Two silicone power cores of 6 mm and a signal lead of 3 mm come up a 30 mm tube in a robot joint and pass a 40 mm hole in a circuit board, 1.6 mm thick. From the hole's centre, the cores go to screw terminals at x = 40, y = ±10 mm, and the lead to a socket at x = −11, y = 24 mm. When the joint turns, up to a full turn each way, the three twist in the tube. Design a part for the hole that keeps this twist away from the terminals. It must go on after the leads are connected, and come off again for service. 240 a year.

The leads are already connected at both ends, so nothing closed can be threaded over them. A soft disc with open slots can be slipped on from the side and then pressed into the hole.

It is laser-cut from 3 mm EPDM sheet, which needs no mould. At 40.5 mm across it is squeezed by 0.5 mm in the hole, and it stands 0.7 mm proud of the board on each face.

The slots are also 0.5 mm tighter than their leads: 5.5 mm for the cores and 2.5 mm for the signal lead. Pressing the disc into the hole closes them further.

At the end of its slot each lead rests 6 mm from the centre, the three 120° apart, so all of them lie well inside the 30 mm tube. From there each slot runs out toward its own terminal or socket, and the lead leaves without a sharp sideways bend. About 5 mm of rubber remains between the inner ends of the two core slots.

CAD program (build123d, mm):

```python
"""Board grip 40."""

from dataclasses import dataclass
from functools import cache
from build123d import *

SIGNAL_D = 3  # the signal lead through the arm
LIP_GAP = 1.2
BOARD_T = 1.6
SHAFT_SOCKET = 115
ENCODER_T = 4
ENCODER_GAP = 1
DISC_Z = 3
DISC_FLOAT = 0.8
GRIP_T, GRIP_SQUEEZE = 3, 0.5  # the rubber grips on the leads at both ends of a hollow shaft
LID_SEAT = 3


@dataclass(frozen=True)
class Joint:
    """One size of joint. Its axis is z, with 0 in the middle of the band over the output flange and the cap at +z; the side branch points to +x."""

    size: int
    ratio: int
    rated: int
    peak: int
    speed: int
    # housing, cap and band
    d: float
    top: float
    side_z: float
    seam_z: float
    seam_tilt: float
    cap_r: float
    band_w: float
    band_t: float
    wall: float
    spigot: float
    collar_screw: tuple
    collar_count: int
    collar_shift: float
    cap_screw: tuple
    cap_inset: float
    # strain-wave gear and crossed-roller bearing
    gear_d: float
    gear_circle: float
    gear_screw: tuple
    output_circle: float
    output_screw: tuple
    spline_d: float
    pitch_d: float
    spline_w: float
    race_w: float
    brim_t: float
    plate_t: float
    ring_t: float
    cord: float
    face_cord: float
    dowels: tuple
    # motor, bearings and shafts
    case_d: float
    stator: tuple
    bearing: tuple
    seal: tuple
    nose: tuple
    shaft_bore: float
    tube: tuple
    tube_bearing: tuple
    bulkhead_t: float
    # brake, encoders and boards
    brake: tuple
    brake_watts: int
    brake_circle: float
    small_screw: int
    post_circle: float
    posts: tuple
    lid_t: float
    skirt_t: float
    board_d: float
    board_hole: float
    bridge_r: float
    pad: tuple
    terminal: tuple
    motor_pins: tuple
    # leads
    motor_lead: float
    lead_r: float
    lead_d: float
    lead_pitch: float
    trunk_d: float
    trunk_r: float

    half = property(lambda j: j.band_w / 2)
    collar_d = property(lambda j: j.d - 2 * j.band_t)
    lip_z = property(lambda j: j.half + LIP_GAP)
    inner_z = property(lambda j: j.half + j.spline_w)
    outer_z = property(lambda j: j.inner_z + 2)
    brim_z = property(lambda j: j.outer_z + j.race_w)
    adapter_z = property(lambda j: j.brim_z + j.brim_t)
    case_z = property(lambda j: j.adapter_z + j.plate_t)
    ring_z = property(lambda j: j.case_z + j.plate_t)
    front_z = property(lambda j: j.case_z + 2 - j.bearing[2])
    stator_z = property(lambda j: j.case_z + 6)
    bulkhead_z = property(lambda j: j.stator_z + j.stator[2] + 2)
    brake_z = property(lambda j: j.bulkhead_z + j.bulkhead_t)
    disc_z = property(lambda j: j.brake_z + DISC_Z)
    flats_z = property(lambda j: j.disc_z - DISC_FLOAT)
    encoder_z = property(lambda j: j.brake_z + j.brake[1] + ENCODER_GAP)
    track_z = property(lambda j: j.encoder_z + ENCODER_T + ENCODER_GAP)
    head_z = property(lambda j: j.brake_z + j.posts[0])
    support_z = property(lambda j: j.head_z + 2)
    post_z = property(lambda j: j.support_z + LID_SEAT)
    lid_z = property(lambda j: j.support_z + j.lid_t)
    steady_z = property(lambda j: j.support_z + 0.5)
    power_z = property(lambda j: j.post_z + j.posts[1])
    control_z = property(lambda j: j.power_z + BOARD_T + j.posts[2])
    magnet_z = property(lambda j: j.stator_z + 7)
    magnet_w = property(lambda j: j.stator[2] - 14)
    hub_z = property(lambda j: j.inner_z + 3)
    land_d = property(lambda j: j.case_d - 8)
    race_d = property(lambda j: j.spline_d + 2)
    middle_d = property(lambda j: j.bearing[0] + 3.5)


LARGE = Joint(
    size=40, ratio=160, rated=586, peak=841, speed=90,
    d=196, top=242, side_z=121, seam_z=174, seam_tilt=25, cap_r=26, band_w=16, band_t=2,
    wall=6, spigot=180, collar_screw=(5, 16), collar_count=16, collar_shift=1, cap_screw=(4, 12), cap_inset=8,
    gear_d=170, gear_circle=158, gear_screw=(6, 55), output_circle=122, output_screw=(6, 40),
    spline_d=135, pitch_d=102, spline_w=18, race_w=28, brim_t=5, plate_t=6, ring_t=14, cord=2, face_cord=1.5, dowels=(26, 35),
    case_d=144, stator=(132, 78, 52), bearing=(45, 58, 7), seal=(55, 5), nose=(40, 47, 4), shaft_bore=37, tube=(35, 30), tube_bearing=(44, 5), bulkhead_t=13,
    brake=(100, 19, 20), brake_watts=18, brake_circle=89, small_screw=4, post_circle=110, posts=(30, 8, 20), lid_t=7, skirt_t=3, board_d=126, board_hole=40, bridge_r=46, pad=(42, 22), terminal=(40, 10), motor_pins=(2, 5.7, 1.8),
    motor_lead=240, lead_r=54, lead_d=3, lead_pitch=9, trunk_d=6, trunk_r=85)
MEDIUM = Joint(
    size=32, ratio=120, rated=281, peak=459, speed=120,
    d=170, top=212, side_z=104, seam_z=151, seam_tilt=25, cap_r=22, band_w=16, band_t=2,
    wall=5, spigot=154, collar_screw=(5, 16), collar_count=12, collar_shift=1, cap_screw=(4, 12), cap_inset=8,
    gear_d=142, gear_circle=132, gear_screw=(5, 45), output_circle=100, output_screw=(5, 35),
    spline_d=110, pitch_d=82, spline_w=14, race_w=23, brim_t=4, plate_t=5, ring_t=12, cord=2, face_cord=1.5, dowels=(22, 30),
    case_d=121, stator=(112, 64, 40), bearing=(35, 47, 7), seal=(45, 5), nose=(30, 37, 4), shaft_bore=27, tube=(25, 22), tube_bearing=(32, 4), bulkhead_t=13,
    brake=(94, 19, 20), brake_watts=15, brake_circle=83, small_screw=4, post_circle=110, posts=(30, 8, 20), lid_t=7, skirt_t=3, board_d=126, board_hole=40, bridge_r=46, pad=(42, 22), terminal=(40, 10), motor_pins=(2, 5.7, 1.8),
    motor_lead=240, lead_r=50.5, lead_d=3, lead_pitch=9, trunk_d=6, trunk_r=74)
SMALL = Joint(
    size=20, ratio=100, rated=64, peak=107, speed=180,
    d=110, top=147, side_z=76, seam_z=116, seam_tilt=18, cap_r=12, band_w=12, band_t=1.5,
    wall=4.5, spigot=98, collar_screw=(4, 12), collar_count=8, collar_shift=0.3, cap_screw=(3, 8), cap_inset=6.5,
    gear_d=90, gear_circle=84, gear_screw=(3, 30), output_circle=62, output_screw=(3, 25),
    spline_d=70, pitch_d=51, spline_w=10, race_w=14, brim_t=3, plate_t=3.5, ring_t=9, cord=1.5, face_cord=1, dowels=(14, 20),
    case_d=77, stator=(70, 41, 28), bearing=(25, 37, 7), seal=(32, 4), nose=(22, 28, 4), shaft_bore=19, tube=(17, 15), tube_bearing=(23, 4), bulkhead_t=11,
    brake=(58, 14, 16), brake_watts=7, brake_circle=50, small_screw=3, post_circle=68, posts=(25, 6, 12), lid_t=6, skirt_t=2, board_d=84, board_hole=22, bridge_r=28, pad=(26, 16), terminal=(23, 6.5), motor_pins=(1, 3.96, 1.7),
    motor_lead=272, lead_r=31, lead_d=2, lead_pitch=5, trunk_d=3, trunk_r=46)


def terminal_place(j, side):
    """The screw terminal for plus (side 1) or minus (-1); the lugs of the incoming and the outgoing core lie on one another."""
    return Pos(j.terminal[0], side * j.terminal[1])


WRIST_OUTLET = Pos(19, 32)  # the large power board's fused terminal for the wrists


def shaft_socket(j):
    """Mouth of the signal socket toward the hollow shaft, on the power board; x points into the socket."""
    return Rot(0, 0, SHAFT_SOCKET) * Pos(j.board_hole / 2 + 6, 0)


def lay(j, k, z=0, turn=0):
    """Where the plus core (k = 1), the minus core (-1) or the signal lead (0) lies in a hollow shaft."""
    return tuple((Rot(0, 0, 180 - 120 * k + turn) * Pos(j.tube[1] / 5, 0, z)).position)


def shaft_lead(j, k):
    """Its diameter, and its terminal or socket on the power board. The elbow's shaft carries the wrists' thin cores."""
    if k == 0:
        return SIGNAL_D, shaft_socket(j)
    return (LARGE if j is LARGE else SMALL).trunk_d, WRIST_OUTLET if j is MEDIUM and k > 0 else terminal_place(j, k)


def cable_grip(j, seat, aims):
    """A rubber disc with a tight slot for each lead, open toward its aim. It is slipped over the leads and squeezed into its seat."""
    with BuildPart() as grip:
        with BuildSketch():
            Circle((seat + GRIP_SQUEEZE) / 2)
            for k, aim in aims.items():
                start = Vector(lay(j, k))
                SlotCenterPoint(start + (aim - start).normalized() * seat / 2, start, shaft_lead(j, k)[0] - GRIP_SQUEEZE, mode=Mode.SUBTRACT)
        extrude(amount=GRIP_T)
    return grip.part


@cache
def make_board_grip(j):
    """It holds the leads in the power board's hole, so that the joint's twist doesn't reach the terminals."""
    return cable_grip(j, j.board_hole, {k: shaft_lead(j, k)[1].position for k in (-1, 0, 1)})


result = make_board_grip(LARGE)
```
